A flameproof steel hull needs M5 fixing points in its 8 mm walls, for sheet covers outside and one electrical unit inside, without any hole that opens through the wall. Each point sits in a 9 mm hole, must end flush with the wall's outer face, is fitted from behind, and takes a screw that reaches up to 8.5 mm into it. The wall is tested at 10 bar, at least 3 mm of metal must remain under any blind hole, and 800 are needed a year.

Eight millimetres of wall can't hold a blind M5 thread of useful depth with 3 mm left under it, so the boss adds length behind the wall. It is turned from S355 bar, which welds to the hull like its own plate.

An 8.8 mm neck fills the hole and ends flush. Behind the wall it steps out to 13 mm; this shoulder sets the depth, gives the weld an edge, and is pressed against the wall by pressure from its own side. The whole boss is 15 mm long. Its thread is 9 mm deep, which takes the screw's 8.5 mm, and the tap drill's full diameter runs to 10.6 mm. The point of an ordinary 4.2 mm drill, which the model leaves out, goes 1.3 mm deeper, and 3.1 mm of solid metal remain under it. A 10 mm thread would leave only 2.1 mm of the 3 mm required. With just 0.1 mm to spare, the drill's depth is a maximum and the boss's length a minimum. A small chamfer at the front eases it into the hole.

The model, in build123d:

```python
"""Skirt boss."""

import math
from functools import cache
from build123d import *

PITCH = {3: 0.5, 4: 0.7, 5: 0.8, 6: 1, 8: 1.25, 10: 1.5, 12: 1.75}  # ISO coarse threads
SIDE_T = 8
SKIRT_BOSS = (9, 15)
BOSS_THREAD = 9  # leaves 3.1 under the tap drill's point, which is not drawn
CENTRE = ((0, 0),)


def bevelled(corners):
    """A corner (u, v, c) becomes a chamfer of c."""
    out = []
    for before, corner, after in zip(corners[-1:] + corners[:-1], corners, corners[1:] + corners[:1]):
        here = Vector(*corner[:2])
        ends = [here + (Vector(*other[:2]) - here).normalized() * corner[2] for other in (before, after)] if len(corner) > 2 else [here]
        out += [(p.X, p.Y) for p in ends]
    return out


def turned(*corners, on=Plane.XY, mode=Mode.ADD):
    """Revolves a half section of (diameter, z) or (diameter, z, chamfer)."""
    with BuildSketch(Plane(on.origin, on.x_dir, -on.y_dir)) as section:
        Polygon(*bevelled([(c[0] / 2, *c[1:]) for c in corners]), align=None)
    revolve(section.sketch, Axis(on.origin, on.z_dir), mode=mode)


def rod(d, z0, z1, spots=CENTRE, on=Plane.XY, mode=Mode.ADD):
    with BuildSketch(on.offset(z0)) as plan:
        with Locations(*spots):
            Circle(d / 2)
    extrude(plan.sketch, z1 - z0, dir=on.z_dir, mode=mode)


def bore(d, z0, z1, spots=CENTRE, on=Plane.XY):
    rod(d, z0, z1, spots, on, Mode.SUBTRACT)


def tapped(m, z, depth, spots=CENTRE, on=Plane.XY):
    """Blind threads from level z downward (upward for a negative depth), with the tap drill two pitches deeper."""
    bore(m, z, z - depth, spots, on)
    bore(m - PITCH[m], z, z - depth - math.copysign(2 * PITCH[m], depth), spots, on)


@cache
def make_skirt_boss():  # welded into a side or a bulkhead from behind, and blind
    hole, length = SKIRT_BOSS
    with BuildPart() as part:
        turned((0, -length), (hole + 4, -length, 1), (hole + 4, -SIDE_T), (hole - 0.2, -SIDE_T), (hole - 0.2, 0, 0.4), (0, 0))
        tapped(5, 0, BOSS_THREAD)
    return part.part


result = make_skirt_boss()
```
